The outer frame of a pool robot closes its hull, so that the pump draws only through the intake, and carries top shells, lid and basket. From the floor midway between the axles (x across, y rearward, z up, mm), the chassis has screw lugs at (±116.5, −158.4, 113.5) and (±60, 170.5, 167); the shells' screw posts end 198.5 + 0.06y high at (±127, −100), (±122, −72) and (±94, 17); the lid's 20 wide arms turn on 3 mm pins at (±74, 8, 223) and its 20 wide catch hooks at y 149; a 248 × 98 basket of 35 N hangs from z 203.6 around y 93; a 69 mm duct rises at y −16; the handle's mouth, 257 wide at z 170.5, opens in front; and the tracks reach z 164 outside x 149. The hull is the chassis' open tub, 282 wide and ending at y 156; its rim and its bulkhead at y −90 stop at z 190.5 + 0.06y. In it a fine filter, 246 wide, leans on y 31 at its foot and reaches z 186, with two catches at x ±30 up to z 192, and foam floats around (±112.5, −30) reach z 184.5. A brush 104 across turns under the front face, at y −130 and z 50. All screws are 3.5 mm. The frame lives in chlorinated water and sun; 50,000 a year.

The frame must close the hull and stand years of sun, so I mould face, fenders, rear band and deck as one piece of ASA, 3 mm thick. A separate deck would add a long joint for the suction to leak through.

The deck is a gently sloping plane 5 mm under the shells' posts, and raised seats 12 across meet them. Two openings fit closely: 0.8 mm round the basket, whose flange rests on a curb, and about 0.4 mm round the duct, where a collar stands up.

Over the tracks the fenders arch to z 171.5, 7.5 mm above their top. Each lid arm turns in a fork of two cheeks, 3.5 mm thick at the pin, with 0.4 mm of play a side and holes of 2.95 that grip the pin. The catch comes down on an arc from behind, so the rear edge of its slot is a ramp. The front screws sit in sunk seats, which can be plugged. Slides form these, the rear screw seats and the hinge's holes.

The part in FreeCAD (millimetres):

```python
"""Fascia. The white frame: front face, fenders, rear band, and the deck, which closes the pump's room and carries the top shells."""

import math

import FreeCAD as App
import Part
from FreeCAD import Vector

WALL = 3
DRAFT = 0.7  # degrees
RIB_SLOPE = math.tan(math.radians(0.5))
FAR = 400  # length of cuts that run right through
SIDES = (1, -1)
UP = Vector(0, 0, 1)
DOWN = Vector(0, 0, -1)
REAR = Vector(0, 1, 0)
LEFT = Vector(1, 0, 0)
CLEAR = {2.2: 2.6, 2.9: 3.3, 3: 3.4, 3.5: 4, 4: 4.4, 4.2: 4.7}
FLOOR_Z = 16
ROOF_Y = -158.4
FOOT_Z = 88
FILTER_Y = 31
FILTER = (246, 167, 10)
TONGUE_X, TONGUE, TONGUE_GAP, BUMP, BUMP_CREST, BUMP_BITE = 30, (28, 2), 2.4, (6, 1.6), 3.2, 1.2  # the fine filter's two catches
BULKHEAD_Y = -90
FLOAT_AT = (112.5, -30, 184.5)
REAR_SCREWS = (60, 167, 170.5)  # x, z and the end of their bosses
BASKET = (248, 98)
BASKET_Y = 93
BASKET_TOP = 206
BASKET_WALL = 2.4
BASKET_R = 14
CURB_Z = BASKET_TOP - BASKET_WALL
BASKET_FLANGE = 3.2
VENT_D = 6
PUMP_Y = -16
DUCT_COLLAR = [(38.5, 186), (35.1, 195), (35, 199)]  # the deck's hole round the duct
SEAM_Z, SEAM_RISE = 193.5, 0.06  # the deck between the fascia and the top shells
BROW_Y, BROW_Z = -142.6, 170.5  # upper edge of the mouth
SHOULDER = [(-150, 161.5), (BROW_Y, BROW_Z), (-132, 180), (-118, 185.3), (-100, SEAM_Z - 100 * SEAM_RISE)]
LIP_Z = 176
FASCIA_PLANS = {
    80: [(0, -171), (70, -171), (112, -171), (134, -171), (144, -169.5), (149.5, -160), (158, -140), (164, -105), (166, -60), (167, 28), (167.5, 95), (163, 128), (137, 164), (72, 175), (0, 177)],
    108: [(0, -168.5), (70, -168.5), (112, -168.5), (133, -168.5), (143, -166.5), (149.5, -158), (157.5, -139), (163.5, -104), (165.5, -60), (166.5, 28), (167, 95), (162.5, 128), (136.5, 163.5), (72, 174.5), (0, 176.5)],
    130: [(0, -163), (70, -163), (110, -163), (132, -163), (143, -161.5), (150, -155), (157.5, -137), (163, -103), (165, -60), (166, 28), (166.5, 95), (162, 128), (136, 163), (72, 174), (0, 176)],
    153: [(0, -152.5), (70, -152.5), (108, -152.5), (130, -152.5), (143, -151.5), (152, -146), (158.5, -130), (162.5, -100), (164.5, -60), (165.5, 28), (166, 95), (161.5, 128), (135.5, 162.5), (72, 173.5), (0, 175.5)],
    LIP_Z: [(0, -139.5), (70, -139.5), (106, -139.5), (126, -139.5), (140, -138), (151, -132.5), (158, -119), (162, -96), (164, -60), (165, 28), (165.5, 95), (161, 128), (135, 162), (72, 173), (0, 175)],
    182: [(0, -134.5), (70, -134.5), (105, -134.5), (124, -134.5), (136, -133), (146, -127.5), (153, -116), (158, -94), (160, -60), (161.5, 28), (161.5, 95), (157, 127), (132, 158), (71, 168), (0, 170)],
    192: [(0, -127), (70, -127), (104, -127), (122, -127), (132, -125), (141, -120), (148, -109), (154, -90), (157, -60), (159, 28), (159, 95), (154, 125), (130, 155), (70, 164), (0, 166)],
    208: [(0, -115), (70, -115), (102, -115), (119, -115), (128, -113), (135, -108), (142, -99), (150, -84), (154, -58), (157, 28), (156.5, 95), (151, 123), (128, 152), (70, 160), (0, 162)],
}
TRACK_ARCH = [(-165, FOOT_Z), (-163.5, 112), (-160, 130), (-153, 144), (-141, 159), (-127, 168), (-105, 171.5)]
SKIRT_Z = 160  # lower edge of the rear band
BRUSH_ARCH = [(136, FOOT_Z), (131, 94), (118, 98.5), (95, 101.5), (55, 103.5), (0, 104)]
MOUTH = [(128.5, BROW_Z), (89, 123.5)]
MOUTH_Y = -168
PLUG_X, PLUG_Z, PLUG_D, PLUG_Y, PLUG_SEAT = 116.5, 113.5, 12.5, -168.6, -161
HOOD_SCREWS = [(s * 127, -100) for s in SIDES]
DECK_BAY, DECK_END, COVER_SCREWS = (118, -126.5), 149, [(s * x, y) for s in SIDES for x, y in ((122, -72), (94, 17))]
SEAT_H = 5  # of the screw seats on the deck
DECK_VENT = (146, 112)  # outside the tub and under the lid
HINGE_X = 74
HINGE_Y = 8
HINGE_Z = 223
HINGE_PIN = 3
KNUCKLE = 3.2
NECK_W = 20
CATCH_W = 20
CATCH_Z = SEAM_Z + SEAM_RISE * DECK_END - WALL - 0.15


def outline(points, corners=()):
    """A closed polygon; corners lists (index, radius)."""
    radii = dict(corners)
    stops = []
    for i, p in enumerate(points):
        a = (points[i - 1] - p).normalize()
        b = (points[(i + 1) % len(points)] - p).normalize()
        r = radii.get(i, 0)
        half = a.getAngle(b) / 2
        reach = r / math.tan(half)
        middle = p + (a + b).normalize() * (r / math.sin(half) - r) if r else p
        stops.append((p + a * reach, middle, p + b * reach))
    edges = []
    for i, (start, middle, end) in enumerate(stops):
        edges.append(Part.LineSegment(stops[i - 1][2], start).toShape())
        if i in radii:
            edges.append(Part.Arc(start, middle, end).toShape())
    return Part.Wire(edges)


def arched(bend, rest, ways=None):
    """A face within a smooth curve through bend and straight lines through rest, back to the start."""
    curve = Part.BSplineCurve()
    if ways:
        curve.interpolate(Points=bend, InitialTangent=ways[0], FinalTangent=ways[1])
    else:
        curve.interpolate(Points=bend)
    return Part.Face(Part.Wire([curve.toShape(), *Part.makePolygon([bend[-1], *rest, bend[0]]).Edges]))


def both(half):
    """The points of an outline's right half, followed by their mirror images."""
    return [*half, *[(-x, y) for x, y in reversed(half) if x]]


def side_view(points, x=0):
    return [Vector(x, y, z) for y, z in points]


def cone(at, way, d, length, draft=DRAFT):
    """A round shape, d across at its foot, that narrows along way."""
    if not draft:
        return Part.makeCylinder(d / 2, length, Vector(*at), way)
    return Part.makeCone(d / 2, d / 2 - length * math.tan(math.radians(draft)), length, Vector(*at), way)


def block(at, way, size, length, radius=0, draft=DRAFT):
    """A rectangular shape, centred at its foot, that narrows along way, up or down."""
    ends = []
    for rise in (0, length):
        less = rise * math.tan(math.radians(draft))
        x, y = size[0] / 2 - less, size[1] / 2 - less
        centre = Vector(*at) + way * rise
        points = [centre + Vector(u, v, 0) for u, v in ((-x, -y), (x, -y), (x, y), (-x, y))]
        ends.append(outline(points, [(i, radius - less) for i in range(4)] if radius else ()))
    return Part.makeLoft(ends, True, True)


def deck_z(y):
    return SEAM_Z + SEAM_RISE * y


def spline(points, ways, pace):
    """A smooth curve that passes points at the parameters pace, with the derivatives ways at its ends."""
    t = [pace[0], *pace, pace[-1]]
    rows = [(points[0] + ways[0] * ((pace[1] - pace[0]) / 3), 0)]
    for i, p in enumerate(points[1:-1], 2):
        a = (t[i + 1] - t[i]) ** 2 / ((t[i + 1] - t[i - 2]) * (t[i + 1] - t[i - 1]))
        c = (t[i] - t[i - 1]) ** 2 / ((t[i + 2] - t[i - 1]) * (t[i + 1] - t[i - 1]))
        q, k = rows[-1]
        b = 1 - a - c - a * k
        rows.append(((p - q * a) * (1 / b), c / b))
    poles = [points[-1] - ways[1] * ((pace[-1] - pace[-2]) / 3)]
    for q, k in reversed(rows):
        poles = [q - poles[0] * k, *poles]
    curve = Part.BSplineCurve()
    curve.buildFromPolesMultsKnots([points[0], *poles, points[-1]], [4, *[1] * (len(points) - 2), 4], pace, False, 3)
    return curve.toShape()


def ring(half, steps):
    """A smooth closed curve through the points of its right half and their mirror images; steps: the pace between them."""
    whole = [Vector(-p.x, p.y, p.z) for p in half[-2:0:-1]] + half[:-1]
    pace = [0.0]
    for step in steps[-2::-1] + steps[:-1]:
        pace.append(pace[-1] + step)
    back = [whole[-1], half[-1], whole[0]]
    way = (back[1] - back[0]) * (0.6 / steps[-1]) + (whole[-1] - whole[-2]) * (0.4 / steps[-2])
    ways = [Vector(way.x, -way.y, -way.z), way]
    return Part.Wire([spline(whole, ways, pace), spline(back, ways[::-1], [0.0, steps[-1], 2 * steps[-1]])])


def inset(rings, wall):
    """The rings of a skin, moved inward by wall; the lowest also runs 1 past the rim."""
    out = []
    for i, half in enumerate(rings):
        row = []
        for j, p in enumerate(half):
            if 0 < j < len(half) - 1:
                a, b = p - half[j - 1], half[j + 1] - p
                along = a * (b.Length / a.Length) + b * (a.Length / b.Length)
            else:
                along = Vector(-1 if j else 1, 0, 0)
            above = along.cross(rings[i + 1][j] - p).normalize() if i + 1 < len(rings) else UP
            below = along.cross(p - rings[i - 1][j]).normalize() if i else above
            q = p - (above + below) * (wall / (1 + above.dot(below)))
            row.append(Vector(q.x, q.y, q.z if i else p.z - 1))
        out.append(row)
    return out


def skin(rings, creases, wall):
    """A solid lofted through rings, smooth but for the rings listed as creases. With wall: the room inside it."""
    steps = [(b - a).Length for a, b in zip(rings[2], rings[2][1:])]
    wires = [ring(half, steps) for half in (inset(rings, wall) if wall else rings)]
    ends = [0, *creases, len(rings) - 1]
    bands = [face for a, b in zip(ends, ends[1:]) for face in Part.makeLoft(wires[a : b + 1], False, False, False, 8).Faces]
    shell = Part.makeCompound([Part.Face(wires[0]), *bands, Part.Face(wires[-1])])
    shell.sewShape(1e-5)
    solid = Part.Solid(shell.Shells[0])
    if not solid.isValid():
        solid.fix(1e-7, 1e-7, 1e-3)
    return solid


def fascia_body(wall=0):
    return skin([[Vector(x, y, z) for x, y in plan] for z, plan in FASCIA_PLANS.items()], (list(FASCIA_PLANS).index(LIP_Z),), wall)


def under_deck(drop=0):
    """All that lies under the seam between the fascia and the top shells, or so far under it."""
    bend = [(y + drop * k, z - drop * m) for (y, z), k, m in zip(SHOULDER, (0.8, 0.75, 0.5, 0.2, 0), (0.6, 0.65, 0.85, 1, 1))]
    rest = [(FAR, deck_z(FAR) - drop), (FAR, -FAR), (-FAR, -FAR), (-FAR, bend[0][1] - 2 * FAR / 3)]
    side = arched(side_view(bend, -FAR), side_view(rest, -FAR), (Vector(0, 1, 1.25), Vector(0, 1, SEAM_RISE)))
    return side.extrude(Vector(2 * FAR, 0, 0))


def funnel(wall, depth, top):
    """The mouth's outline, less wall, narrowing toward the rear."""
    (x0, z0), (x1, z1) = MOUTH
    run = (x0 - x1) / (z0 - z1)
    ends = []
    for y in (MOUTH_Y, depth):
        less = (y - MOUTH_Y) * math.tan(math.radians(1))
        w = wall + less
        half = [(x1 + run * (z - z1) - w * math.hypot(1, run), z) for z in (z1 + w, top - less)]
        ends.append(outline([Vector(x, y, z) for x, z in both(half)], [(0, 22 - w), (3, 22 - w)]))
    return Part.makeLoft(ends, True, True)


def mouth_opening():
    return funnel(-0.15, -126, BROW_Z + 25).common(block((0, 0, 0), UP, (2 * MOUTH[0][0] - 3.4, FAR), FAR, draft=-0.57))


def track_arch(side):
    """The opening in the fascia's side, over the track."""
    arch = TRACK_ARCH
    rest = [(122, arch[-1][1]), (122 + 2 * (arch[-1][1] - SKIRT_Z), 2 * SKIRT_Z - arch[-1][1]), (150, 0), (arch[0][0] - 3, 0)]
    view = arched(side_view(arch, side * 138.5), side_view(rest, side * 138.5), (Vector(0, 0.05, 1), Vector(0, 1, 0)))
    return view.extrude(Vector(side * FAR, 0, 0))


def under_fascia():
    """What is cut from the fascia's body to leave its lower edge: over brush and tracks, and under the rear band."""
    rest = [(-FAR, FOOT_Z), (-FAR, 0), (FAR, 0), (FAR, FOOT_Z)]
    view = arched([Vector(x, -FAR, z) for x, z in both(BRUSH_ARCH)], [Vector(x, -FAR, z) for x, z in rest])
    rear = Part.makeBox(2 * FAR, FAR, SKIRT_Z, Vector(-FAR, 0, 0))
    return [view.extrude(Vector(0, 2 * FAR, 0)), rear, *(track_arch(s) for s in SIDES)]


def hatch(grow=0.8, draft=DRAFT):
    """The deck's opening round the basket, or the curb on which the basket hangs."""
    return block((0, BASKET_Y, CURB_Z), DOWN, [v + 2 * grow for v in BASKET], 14, radius=BASKET_R + grow, draft=draft)


def duct_collar(wall=0):
    profile = [(0, DUCT_COLLAR[0][1]), *[(r + wall, z) for r, z in DUCT_COLLAR], (0, DUCT_COLLAR[-1][1])]
    face = Part.Face(outline([Vector(r, PUMP_Y, z) for r, z in profile]))
    return face.revolve(Vector(0, PUMP_Y, 0), UP, 360)


def filter_seat_y(z):
    """The face on which the fine filter leans."""
    return FILTER_Y - RIB_SLOPE * (z - FLOOR_Z - WALL)


part = fascia_body().common(under_deck())
part = part.cut(fascia_body(WALL).common(under_deck(WALL)))
part = part.cut(under_fascia())
part = part.cut(mouth_opening())

# The deck is open in front of the bulkhead, round duct and basket, and for the catch
x, y = DECK_BAY
part = part.fuse([hatch(BASKET_FLANGE, -DRAFT).cut(under_deck(WALL / 2)), duct_collar(2.4).cut(under_deck(WALL / 2))])
part = part.cut([hatch(), duct_collar(), block((0, (y + BULKHEAD_Y - 2) / 2, 150), UP, (2 * x, BULKHEAD_Y - 2 - y), 50, draft=0)])
# The slot's rear edge is a ramp, since the catch comes down on an arc from behind
slot = [(DECK_END - 3.2, CATCH_Z - 1), (DECK_END, CATCH_Z - 1), (DECK_END, CATCH_Z + 1), (DECK_END + 2.4, CATCH_Z + 5), (DECK_END - 3.2, CATCH_Z + 5)]
part = part.cut(Part.Face(outline(side_view(slot, -CATCH_W / 2 - 0.5))).extrude(Vector(CATCH_W + 1, 0, 0)))

# Ribs under it back the bulkhead and the fine filter, and keep the floats down
ribs = []
for y, width, depth in ((BULKHEAD_Y + 2.2, 272, 4), (filter_seat_y(deck_z(FILTER_Y)) - 1.1, FILTER[0] - 10, 11)):
    ribs.append(block((0, y, deck_z(y) - 1), DOWN, (width, 2), depth + WALL - 1))
for s in SIDES:
    ribs.append(block((s * FLOAT_AT[0], 10, deck_z(10) - 1), DOWN, (24, 2), deck_z(10) - 1.5 - FLOAT_AT[2]))
    # Beads behind which the fine filter's catches click
    z = FLOOR_Z + WALL + FILTER[1] + TONGUE_GAP + TONGUE[1] + BUMP[1] - BUMP_BITE
    ribs.append(block((s * TONGUE_X, filter_seat_y(z) + BUMP_CREST + BUMP_BITE + 1.7, z), UP, (3 * BUMP[0], 2), WALL, draft=-DRAFT))
part = part.fuse(ribs)

bosses, bores = [], []
plug_room, screw_room = fascia_body(1), fascia_body(WALL / 2)
for s in SIDES:
    # Sunk seats of the two front screws, which the plugs close
    bosses.append(cone((s * PLUG_X, PLUG_Y, PLUG_Z), REAR, PLUG_D + 4.5, ROOF_Y - PLUG_Y).common(plug_room))
    bores.append(cone((s * PLUG_X, PLUG_Y - 2, PLUG_Z), REAR, PLUG_D + 0.04, PLUG_SEAT - PLUG_Y + 2, draft=0.55))
    bores.append(cone((s * PLUG_X, PLUG_SEAT, PLUG_Z), REAR, CLEAR[3.5], 4, draft=0))
    # Rear screws
    x, z, y = REAR_SCREWS
    bosses.append(block((s * x, y + 1.11, SKIRT_Z), UP, (10, 2), 19, draft=-0.55).common(screw_room))
    bores.append(cone((s * x, y + 2.6, z), REAR, 8, 4, draft=0))
    bores.append(cone((s * x, y - 2, z), REAR, CLEAR[3.5], 8, draft=0))
    # A vent lets the air out from under the fender and the rear band
    x, y = DECK_VENT
    bores.append(cone((s * x, y, deck_z(y) - WALL - 1), UP, VENT_D, WALL + 2, draft=0))
    # Forks of the lid's hinge
    for k in SIDES:
        bosses.append(block((s * HINGE_X + k * (NECK_W / 2 + 2.1), HINGE_Y, deck_z(HINGE_Y) - 1.5), UP, (4, 2 * KNUCKLE + 2), HINGE_Z + KNUCKLE + 1.3 - deck_z(HINGE_Y), draft=0.5))
    bores.append(cone((s * HINGE_X - NECK_W, HINGE_Y, HINGE_Z), LEFT, HINGE_PIN - 0.05, 2 * NECK_W, draft=0))
for x, y in COVER_SCREWS + HOOD_SCREWS:
    bosses.append(cone((x, y, deck_z(y) - WALL / 2), UP, 12, SEAT_H + WALL / 2))
    bores.append(cone((x, y, deck_z(y) - WALL - 1), UP, 7.6, SEAT_H + 1))
    bores.append(cone((x, y, deck_z(y)), UP, CLEAR[3.5], SEAT_H, draft=0))
part = part.fuse(bosses).cut(bores)

result = part.removeSplitter()
Part.show(result)
```
